- Carries one cleaning wheel of a window robot and turns it at 28 rpm. Peak torque 2 N m; about 20 N of thrust pulls the housing toward the wheel.
- Datum: shaft axis; z from the glass.
- Lower bush: bore 10 mm, z 23.3 to 31.3, its flange facing the wheel. Upper bush: bore 6 mm, z 43.6 to 47.6.
- Gear between them: hexagonal bore 8.31 mm across flats, z 31.6 to 41.6, pressed on from above and kept by an E-clip for a 5 mm groove.
- Wheel: hexagonal socket for 14 mm across flats, up to z 22.4. Its 2 mm web, z 12.6 to 14.6, lies between two rubber cushions, each 2 mm thick and to be squeezed by 0.2 mm.
- An M4 x 8 screw with a 1 mm washer holds the wheel from below.
- Dirty water reaches the wheel's end.
- 100,000 a year.

Two hexagons and three diameters in one piece suit cold heading, which turns little metal into chips at 100,000 a year. Stainless 304 stands the water. The journals, thrust face and groove are then turned in one holding, so that they run true to each other.

Strength doesn't set the sizes: at 2 N m the 8.4 mm hexagon sees 2,000 / (0.19 x 8.4³) = 18 MPa. The neighbours do. The journals are 9.94 and 5.94 mm, for 0.06 mm of play. The gear's hexagon has corners of 9.7 mm, inside the lower journal, so that journal ends in a shoulder for the gear to be pressed against.

The 14 mm head drives the wheel, and its upper face bears on the bush's flange. Below it a 7 mm stub is 5.6 mm long: the web and two squeezed cushions. The washer stops on the stub, so the cushions are squeezed alike however hard the screw is driven. The thread is 8.2 mm deep for 7 mm of screw.

CAD program (FreeCAD, mm):

```python
"""Output shaft."""

import FreeCAD as App
import Part
from FreeCAD import Vector
from math import cos, pi, sin, sqrt

LOWER_BUSH = (10, 13, 8)
BUSH_FLANGE_T = 1.5
UPPER_BUSH = (6, 10, 4)
BUSH_PLAY = 0.06
SPIGOT_Z = 24.8
LOWER_BUSH_Z = SPIGOT_Z - BUSH_FLANGE_T
SHAFT_Z, STUB_D, HEAD_Z, SHAFT_HEX, GEAR_HEX, SHAFT_TOP, WHEEL_THREAD = 10.8, 7, 16.4, 14, 8.4, 47.8, 8.2  # M4
HEAD_TOP, GEAR_SEAT_Z, GEAR_HUB_Z = LOWER_BUSH_Z - 0.1, LOWER_BUSH_Z + LOWER_BUSH[2] + 0.3, 41.6
LOWER_JOURNAL_D, UPPER_JOURNAL_D = LOWER_BUSH[0] - BUSH_PLAY, UPPER_BUSH[0] - BUSH_PLAY
CLIP_Z, CLIP_D, CLIP_W = GEAR_HUB_Z + 0.1, 5, 0.75  # DIN 6799 groove


def half_section(*points):
    """A profile in the xz plane, to revolve about z."""
    corners = [Vector(x, 0, z) for x, z in points]
    return Part.Face(Part.makePolygon(corners + corners[:1]))


def holes(places, d, z0, z1):
    """Straight holes between two heights."""
    return [Part.makeCylinder(d / 2, z1 - z0, Vector(x, y, z0)) for x, y in places]


def hexagon(flats, z):
    r = flats / sqrt(3)
    corners = [Vector(r * cos(i * pi / 3), r * sin(i * pi / 3), z) for i in range(6)]
    return Part.Face(Part.makePolygon(corners + corners[:1]))


def make_output_shaft():
    """The head drives the wheel and bears on the lower bush's flange; the gear is pressed down to the journal's shoulder."""
    stub, low, high, corner = STUB_D / 2, LOWER_JOURNAL_D / 2, UPPER_JOURNAL_D / 2, SHAFT_HEX / sqrt(3)
    profile = half_section((0, SHAFT_Z), (stub - 0.4, SHAFT_Z), (stub, SHAFT_Z + 0.4), (stub, HEAD_Z), (corner - 1, HEAD_Z), (corner + 0.2, HEAD_Z + 0.7),
                           (corner + 0.2, HEAD_TOP), (low, HEAD_TOP), (low, GEAR_HUB_Z - 0.8), (low - 0.8, GEAR_HUB_Z), (high, GEAR_HUB_Z), (high, CLIP_Z), (CLIP_D / 2, CLIP_Z),
                           (CLIP_D / 2, CLIP_Z + CLIP_W), (high, CLIP_Z + CLIP_W), (high, SHAFT_TOP - 0.5), (high - 0.5, SHAFT_TOP), (0, SHAFT_TOP))
    shaft = profile.revolve(Vector(0, 0, 0), Vector(0, 0, 1), 360)
    for flats, z0, z1 in ((SHAFT_HEX, HEAD_Z, HEAD_TOP), (GEAR_HEX, GEAR_SEAT_Z, GEAR_HUB_Z)):
        ring = Part.makeCylinder(SHAFT_HEX, z1 - z0, Vector(0, 0, z0))
        ring = ring.cut(hexagon(flats, z0).extrude(Vector(0, 0, z1 - z0)))
        shaft = shaft.cut(ring)
    for hole in holes([(0, 0)], 4, SHAFT_Z, SHAFT_Z + WHEEL_THREAD):
        shaft = shaft.cut(hole)
    for hole in holes([(0, 0)], 3.3, SHAFT_Z, SHAFT_Z + WHEEL_THREAD + 1.2):
        shaft = shaft.cut(hole)
    return shaft.removeSplitter()


result = make_output_shaft()
Part.show(result)
```
